- Carries a computer (0.9 kg), a router (0.25 kg) and a lidar interface box (0.1 kg) inside a robot, on four rubber mounts.
- Datum: midway between the rear mounts; x across, y to the rear.
- Mounts, M5 threads on top: (±140, 0) and (±140, −56). They are 15 mm high, above a flat shelf.
- M4 screws from above: computer (−121, −66) and (17, −66); router (33, −38) and (123, −38); lidar box (42, −110) and (114, −110).
- Footprints: 150 × 120, 102 × 76 and 84 × 44 mm.
- The loaded tray goes in lying flat, through a 330 × 430 mm hatch.
- Bumps of 3 g; dry, closed hull. 20 a year.

The three boxes and the mounts beside them need a floor of about 304 × 160 mm, which passes the hatch with 13 mm on each side. I laser-cut it from 2 mm 5052 aluminium, bend it and anodise it.

The tray spans 280 mm between the left and right mounts. Both long edges are therefore bent up to 14 mm, along that span, where they stiffen it most. The short ends stay open and flat.

M4 threads in 2 mm sheet would hold under three turns, so the six box screws get 5.4 mm holes for self-clinching nuts. The nuts sit underneath, in the 15 mm left by the mounts. Four 5.5 mm holes take the mount screws.

One compromise remains. The boxes' common centre is about 8 mm ahead of the front mounts, so those carry all the weight and the rear pair is pulled lightly upward.

The part in FreeCAD (millimetres):

```python
"""Computer tray. The origin is 146 mm behind the brief's datum, at the height of the tray's underside; z points up."""

import FreeCAD as App
import Part
from FreeCAD import Vector

CLEAR = {3: 3.4, 4: 4.5, 5: 5.5, 6: 6.6, 8: 9, 10: 11, 12: 13.5}
CLINCH_HOLE = {4: 5.4, 5: 6.4}
TRAY_T = 2
TRAY_SCREWS = [(x, y) for x in (-140, 140) for y in (146, 202)]
COMPUTER_TRAY, COMPUTER_TRAY_Y, COMPUTER_TRAY_EDGE = (304, 160), 212, 14
TRAY_UNITS = {
    "Computer": ((-52, -212), (150, 120, 52), 138),
    "Router": ((78, -184), (102, 76, 30), 90),
    "Lidar box": ((78, -256), (84, 44, 26), 72),
}


def pair(pitch, at=(0, 0)):
    """Two points along x."""
    return [(at[0] + s * pitch / 2, at[1]) for s in (-1, 1)]


def unit_screws(units):
    return [p for at, _, pitch in units.values() for p in pair(pitch, at)]


def bent_edges(shape, y_positions, z):
    """The edges along x at the given y positions and height."""
    return [
        e for e in shape.Edges
        if abs(e.CenterOfMass.x) < 1e-4
        and abs(e.CenterOfMass.z - z) < 1e-4
        and any(abs(e.CenterOfMass.y - y) < 1e-4 for y in y_positions)
    ]


def holes(d, points):
    """Round holes, to be cut through the sheet."""
    return [Part.makeCylinder(d / 2, TRAY_T + 2, Vector(x, y, -1)) for x, y in points]


MOUNTS = [(x, -y) for x, y in TRAY_SCREWS]

near, far = COMPUTER_TRAY[1] / 2 - COMPUTER_TRAY_Y, -COMPUTER_TRAY[1] / 2 - COMPUTER_TRAY_Y

section = [
    (near, COMPUTER_TRAY_EDGE),
    (near, 0),
    (far, 0),
    (far, COMPUTER_TRAY_EDGE),
    (far + TRAY_T, COMPUTER_TRAY_EDGE),
    (far + TRAY_T, TRAY_T),
    (near - TRAY_T, TRAY_T),
    (near - TRAY_T, COMPUTER_TRAY_EDGE),
]
points = [Vector(-COMPUTER_TRAY[0] / 2, y, z) for y, z in section]
tray = Part.Face(Part.makePolygon(points + points[:1])).extrude(Vector(COMPUTER_TRAY[0], 0, 0))

# the inside radius is one thickness
tray = tray.makeFillet(2 * TRAY_T, bent_edges(tray, (near, far), 0))
tray = tray.makeFillet(TRAY_T, bent_edges(tray, (near - TRAY_T, far + TRAY_T), TRAY_T))

tray = tray.cut(holes(CLEAR[5], MOUNTS))
tray = tray.cut(holes(CLINCH_HOLE[4], unit_screws(TRAY_UNITS)))

result = tray
Part.show(result)
```
